A suction cup needs something to hold it and bring it vacuum. Measure back from the cup's lips.

The rubber cup is 20 mm deep. Its neck has a 7.8 mm hole through 4 mm of rubber, and behind that, inside the cup, an 11 mm undercut about 3.5 mm deep. The cup should push on by hand and seal. Further back, between 48 and 51 mm, is a 3 mm bracket wall with an 8.4 mm hole; two M8 lock nuts, 4 mm high, clamp on it. The cups are levelled here, so allow at least 6 mm of adjustment each way.

A 6 mm vacuum tube arrives from the side on an M5 barb whose sealing washer is 8 mm across. Vacuum is about 50 kPa. Side load at the lips is 50 N. The air is oily. 2,400 a year.

One turned piece can be thread, air fitting and cup holder. Free-cutting brass C360 suits 2,400 a year on a lathe, and nickel plating keeps it clean in oily air.

The cup end has an 8 mm neck, 4 mm long, that stretches the 7.8 mm hole and seals. An 11 mm barb beyond it hooks into the undercut, with a taper to lead it in. Over the barb's last 2 mm the taper runs down to 7 mm, 0.8 mm narrower than the hole. A taper that ended 9 mm across would be 1.2 mm wider than the hole, and the cup would catch on it.

Behind is a 14 mm head. A 3 mm bore, 15 mm deep, meets a cross port tapped M5 at the head's middle. A 9 mm flat gives the barb's washer an even seat.

The M8 thread is 45 mm long. From the normal setting the cup can go back 8 mm or forward up to 26. The thread runs out in a 6 mm groove, the thinnest place: 50 N at 36 mm makes 1,800 / 21.2 = 85 MPa. With the cup fully forward, the thread's 6.47 mm core bears more, at the front nut 70 mm from the lips: 3,500 / 26.5 = 132 MPa. Half-hard C360 yields at about 310 MPa, so both hold.

CAD program (CadQuery, mm):

```python
"""Cup stem. z runs from the thread's rear end toward the cup, whose lips are at z = 81."""

import cadquery as cq

STEM_THREAD = 45
STEM_HEAD = 14
STEM_FLAT = 5.3

point = 0.182  # height of the drill's point, in diameters

STEM_NECK = STEM_THREAD + 2 + STEM_HEAD
STEM_PROFILE = [(0, 0), (3.2, 0), (4, 0.8), (4, STEM_THREAD), (3, STEM_THREAD), (3, STEM_THREAD + 2), (STEM_HEAD / 2, STEM_THREAD + 2), (STEM_HEAD / 2, STEM_NECK),
                (4, STEM_NECK), (4, STEM_NECK + 4), (5.5, STEM_NECK + 4), (5.5, STEM_NECK + 5), (3.5, STEM_NECK + 7), (0, STEM_NECK + 7)]  # the barb's tip is narrower than the cup's 7.8 mm hole
STEM_PORT = STEM_THREAD + 2 + STEM_HEAD / 2

# 3 mm bore down from the barb's tip
bore = (
    cq.Workplane("XZ")
    .polyline([(0, STEM_NECK + 7), (1.5, STEM_NECK + 7), (1.5, STEM_NECK - 8), (0, STEM_NECK - 8 - point * 3)])
    .close()
    .revolve(360, (0, 0), (0, 1))
)

# M5 side port, 4.2 mm core
port = (
    cq.Workplane("XZ", origin=(0, 0, STEM_PORT))
    .moveTo(STEM_HEAD / 2 + 1, 0)
    .lineTo(STEM_HEAD / 2 + 1, 4.5)
    .lineTo(STEM_FLAT, 4.5)  # the flat is for the barb's washer
    .lineTo(STEM_FLAT, 2.5)
    .lineTo(STEM_FLAT - 5.3, 2.5)
    .lineTo(STEM_FLAT - 5.3, 2.1)
    .lineTo(STEM_FLAT - 7.3, 2.1)
    .lineTo(STEM_FLAT - 7.3 - point * 4.2, 0)
    .close()
    .revolve(360, (0, 0), (1, 0))
)

result = (
    cq.Workplane("XZ")
    .polyline(STEM_PROFILE)
    .close()
    .revolve(360, (0, 0), (0, 1))
    .cut(bore)
    .cut(port)
)
```
